The sheet covers of an X-ray table's column come off to the front and to the rear, and between them each side has a gap to be closed. Measured from the column's front face, the front cover ends at 74 mm and the rear cover begins at 149 mm. Both are 767 mm high, and their inner faces lie 100 mm from the column's middle plane. Behind the gap, screw heads on the structure reach out to 96 mm. The part moves with the rear cover, and the front cover must still slide on and off while it is in place. It is visible, gets wiped, and only has to stand the push of a hand. The column has two such gaps, so 400 are needed a year.

Between screw heads at 96 mm and covers at 100 mm there is room for one layer of sheet, so this is a flat strip of 2 mm DC01 lying against the covers' inner faces. It keeps 2 mm off the screw heads.

It is 97 mm wide for a gap of 75 mm. The overlaps differ on purpose. At the rear, 18 mm lie under the rear cover and give room for the welds that hold the strip. At the front, 4 mm are enough to hide the seam, and the front cover just slides over them.

The height is that of the covers, 767 mm. The strip has no holes or bends, so the same piece serves left and right, and it needs only laser cutting, a 0.4 mm break on its cut edges, since a wiping hand meets the lower one, and then the coat of paint it shares with the rear cover.

The part in CadQuery (millimetres):

```python
"""Column strip.

The column's front face lies at y = 641, and y runs to the rear. x = 0 is the middle of the strip's own thickness. z runs up, from the covers' lower edge at 335 to their upper edge at 1102.
"""

import cadquery as cq


COVER_T = 2
CORE_TOP = 1102
COLUMN_FOOT = 335
COLUMN_SEAMS = (715, 790)


def block(x, y, z):
    """A box between two values on each axis."""
    return (
        cq.Workplane("XY")
        .box(abs(x[1] - x[0]), abs(y[1] - y[0]), abs(z[1] - z[0]))
        .translate((sum(x) / 2, sum(y) / 2, sum(z) / 2))
    )


def pair(half, middle=0):
    return [middle - half, middle + half]


side = block(pair(COVER_T / 2), (COLUMN_SEAMS[0] - 4, COLUMN_SEAMS[1] + 18), (COLUMN_FOOT, CORE_TOP))

result = side
```
